Please design the bottom plate of a 33 kg indoor robot. Millimetres from its centre, front −y, room to radius 255.

- Wheels 158 × 40 at (±200, 0), axle 48 above the plate's top, travel 7 up, 9 down; they come out sideways. Their drives dip into the plate, 86 wide, as far in as x = ±112; the motors, further in, stay at least 1 above it.
- Guide rods, M6: (±142, ±60).
- Casters, sweep radius 51: (±120, ±160). Each seat has four M5 screws, 156 along the rim by 28.
- Anti-tip wheels 38 × 12: (±40, ±230). Their blocks: M5 at (±22, ±210), 4 mm pins at (±11, ±206).
- Bumper, M4: (±60, ±238), (±220, ±90).
- Modules and switch bracket, M3: (±47, −80), (±33, −147), (±13, −231).
- Board standoffs, 4.2 holes: (±35, 49), (±35, 163).

Worst load: 324 N upward on one end's anti-tip wheels. 200 a year.

Everything stands on this plate, and weight down here helps the robot stay upright, so I use 3 mm mild steel, laser cut and powder coated. A flat blank needs no tool at 200 a year.

The disc has a radius of 253. The wheel openings run out to the rim, so a wheel leaves sideways. They are 144 long: drooped 9 mm, the tyre is 137 long at the plate's height. Narrower pockets, 90 wide, let the drives dip in.

Each caster gets a well of radius 55, 4 more than its sweep. That breaks through the rim, so I open the rim there squarely instead of leaving thin horns.

The anti-tip wheels run in 16 mm slots. The tongue between two slots is 64 wide, 53 net of the screw holes, and takes the worst load: 324 × 20 / (53 × 3² / 6) = 82 MPa, against a yield of 235.

The points for caster seats and bumper get holes for press nuts, since 3 mm gives M5 and M4 little thread; the M3 holes are tapped.

CAD program (build123d, mm):

```python
"""Base plate."""

import math
from build123d import *

WALL = 3
SKIRT_Z = 25
WHEEL_W = 40
TRACK = 400
WHEEL_X = (TRACK - WHEEL_W) / 2
BRACKET_X = 170
BRACKET_T = 4
BRACKET_TIP_HALF = 43
GEAR_X = BRACKET_X - BRACKET_T
GEAR_L = 46
FLANGE_T = 8
MOTOR_X = GEAR_X - GEAR_L
PLATE_T = 3
STANDOFF = 10
BASE_Z, DECK_Z, FLOOR_Z, SHELF_Z, TOP_Z = SKIRT_Z + WALL, 165, 218, 390, 757
BASE_TOP, DECK_TOP, FLOOR_TOP, SHELF_TOP, TOP_TOP = (z + PLATE_T for z in (BASE_Z, DECK_Z, FLOOR_Z, SHELF_Z, TOP_Z))
BASE_R = 253
CASTER_X = 120
CASTER_Y = 160
CASTER_WELL_R = 55
SEAT_SCREW_X = 78
ROD_X = 142
ROD_Y = 60
BUMP = 7
BUMP_STOP = (25, 25, 6, 10)
BRACKET_TOP = DECK_Z - BUMP - BUMP_STOP[1]
TIP_X, TIP_Y, TIP_R, TIP_W, TIP_GAP = 40, 230, 19, 12, 2
TIP_BLOCK_T = 12
TIP_SCREW = (22, 20)
TIP_PIN = (11, 24)
TIP_PIN_D = 4
TIP_PIN_PLAY = 0.4
TIP_Z = BASE_Z - TIP_BLOCK_T / 2
SWITCH_Y = -248
UNITS = {
    "Motor driver": ((0, -80, BASE_TOP), (84, 66, 32), {"supply": ("top", 32), "bus": ("top", 19), "motor 1": ("top", 6), "encoder 1": ("top", -7), "encoder 2": ("top", -20), "motor 2": ("top", -33),
                                                           "enable": ("back", 20)}),
    "Converter": ((0, -147, BASE_TOP), (56, 56, 24), {"lead": ("top", -20)}),
    "Navigation computer": ((-75, 88, DECK_TOP), (116, 100, 36), {"supply": ("back", 45), "host": ("back", 30), "lan": ("back", 12), "lidar": ("left", -35), "range": ("left", -20)}),
    "Interaction computer": ((0, -72, SHELF_TOP), (120, 100, 36), {"supply": ("back", 45), "gpio": ("back", 20), "lan": ("back", -25), "audio": ("right", 35),
                                                                   "display": ("front", -25), "camera": ("front", 25), "mic": ("front", -45)}),
    "Router": ((-48, 85, SHELF_TOP), (64, 52, 24), {"supply": ("back", 20), "trunk": ("back", 0), "lan": ("back", -20)}),
    "Amplifier": ((-112, 22, SHELF_TOP), (56, 60, 20), {"supply": ("top", 20), "audio": ("top", 7), "speaker 1": ("top", -6), "speaker 2": ("top", -19)}),
}
EAR = 10
BOARDS = {
    "Power board": ((0, 106, BASE_Z + STANDOFF), (80, 124), {"battery": (-22, 50), "motors": (22, 50), "charger": (-31, -33), "dock": (-17, -33), "converter": (-12, -54), "navigation": (8, -54),
                                                            "trunk": (23, -54), "stop": (33, 18), "release": (33, 1), "brake 1": (33, -14), "brake 2": (33, -25), "enable": (-31, -45), "control": (14, -30),
                                                            "pack": (-33, 45)}),
    "Controller board": ((70, 85, DECK_Z + STANDOFF), (90, 90), {"control": (24, 23), "bus": (3, 23), "host": (-20, 23), "sonar 1": (-26, -23), "sonar 2": (-11, -23), "floor 1": (3, -23),
                                                                "floor 2": (15.5, -23), "floor 3": (28, -23), "floor 4": (10, -37), "floor 5": (25, -37), "sonar 3": (22, 37), "sonar 4": (2, 37), "dock": (-20, 37),
                                                                "bumper 1": (-20, -37), "bumper 2": (-6, -37)}),
    "Chest board": ((48, 57, SHELF_Z + STANDOFF), (84, 64), {"trunk": (25, 24), "fan": (10, 25), "router": (-2, 25), "amplifier": (-14, 25), "lamp": (-26, 25), "computer": (2, -24),
                                                            "gpio": (-20, -25), "ring 1": (26, -25), "ring 2": (15, -25), "presence": (31, 0)}),
}
CLEAR = {3: 3.4, 4: 4.5, 5: 5.5, 6: 6.6}
CLINCH = {4: (5.4, 7.9, 2), 5: (6.4, 8.7, 2)}  # hole, body, height
UP = (0, 0, 1)


def pair(*points):
    return [(side * x, y) for x, y in points for side in (1, -1)]


def four(x, y):
    return pair((x, -y), (x, y))


def plan_of(places):
    return [(p.position.X, p.position.Y) for p in places]


def above(stands, feet, t=0):
    return [stand * Pos(x, y, t) for stand in stands for x, y in feet]


FLIP = Rot(180, 0, 0)
CASTER_SPOTS = four(CASTER_X, CASTER_Y)
CASTER_SEATS = [Plane((x, y, BASE_TOP), (-math.copysign(y, x), math.copysign(x, y), 0), UP).location for x, y in CASTER_SPOTS]  # each lies along the rim
BUSH_SEATS = [(ROD_X - BRACKET_X, y) for y in (ROD_Y, -ROD_Y)]
SEAT_FEET = four(SEAT_SCREW_X, 14)
SEAT_SCREWS = plan_of(above(CASTER_SEATS, SEAT_FEET))
SKIRT_SCREWS = four(60, 238) + four(220, 90)
EYE_FEET = [(-17, -13), (-17, 13)]
SIDES = [Rot(0, 0, 0), Rot(0, 0, 180)]
TIP_BLOCKS = [side * Pos(0, -TIP_Y, TIP_Z) for side in SIDES]
MOTOR_BRACKETS = [side * Pos(BRACKET_X, 0, BRACKET_TOP) * FLIP for side in SIDES]
RODS = plan_of(above(MOTOR_BRACKETS, BUSH_SEATS))
SWITCH_STAND = Pos(0, SWITCH_Y, BASE_TOP) * Rot(0, 0, -90)


def unit_screws(z):
    return [(x + side * (size[0] + EAR) / 2, y) for (x, y, high), size, _ in UNITS.values() if high == z for side in (1, -1)]


def board_holes(name):
    w, d = BOARDS[name][1]
    return four(w / 2 - 5, d / 2 - 5)


def standoffs(name):
    return [(BOARDS[name][0][0] + x, BOARDS[name][0][1] + y) for x, y in board_holes(name)]


def bosses(places, d, z0, z1, mode=Mode.ADD):
    with Locations(*places), Locations((0, 0, (z0 + z1) / 2)):
        Cylinder(d / 2, abs(z1 - z0), mode=mode)


def holes(places, d, z0=-1, z1=PLATE_T + 1):
    bosses(places, d, z0, z1, Mode.SUBTRACT)


with BuildPart() as p:
    with BuildSketch():
        Circle(BASE_R)
        with Locations(pair((BASE_R, 0))):
            RectangleRounded(2 * (BASE_R - WHEEL_X + 6), 144, 6, mode=Mode.SUBTRACT)  # open, so that the wheel comes out sideways
            RectangleRounded(2 * (BASE_R - MOTOR_X + FLANGE_T + 4), 2 * BRACKET_TIP_HALF + 4, 6, mode=Mode.SUBTRACT)  # the gearhead dips into it
        with Locations(CASTER_SPOTS):
            Circle(CASTER_WELL_R, mode=Mode.SUBTRACT)
        with Locations([Rot(0, 0, math.degrees(math.atan2(y, x))) * Pos(BASE_R, 0) for x, y in CASTER_SPOTS]):
            Rectangle(60, 76, mode=Mode.SUBTRACT)
        with Locations(four(TIP_X, BASE_R)):
            RectangleRounded(TIP_W + 2 * TIP_GAP, 2 * (BASE_R - TIP_Y + TIP_R + TIP_GAP), 4, mode=Mode.SUBTRACT)
    extrude(amount=PLATE_T)
    holes(RODS, CLEAR[6])
    holes(plan_of(above(TIP_BLOCKS, pair(TIP_SCREW))), CLEAR[5])
    holes(plan_of(above(TIP_BLOCKS, pair(TIP_PIN))), TIP_PIN_D + TIP_PIN_PLAY)
    holes(SEAT_SCREWS, CLINCH[5][0])
    holes(SKIRT_SCREWS, CLINCH[4][0])
    holes(unit_screws(BASE_TOP) + plan_of(above([SWITCH_STAND], EYE_FEET)), 3)
    holes(standoffs("Power board"), 4.2)

result = p.part
```
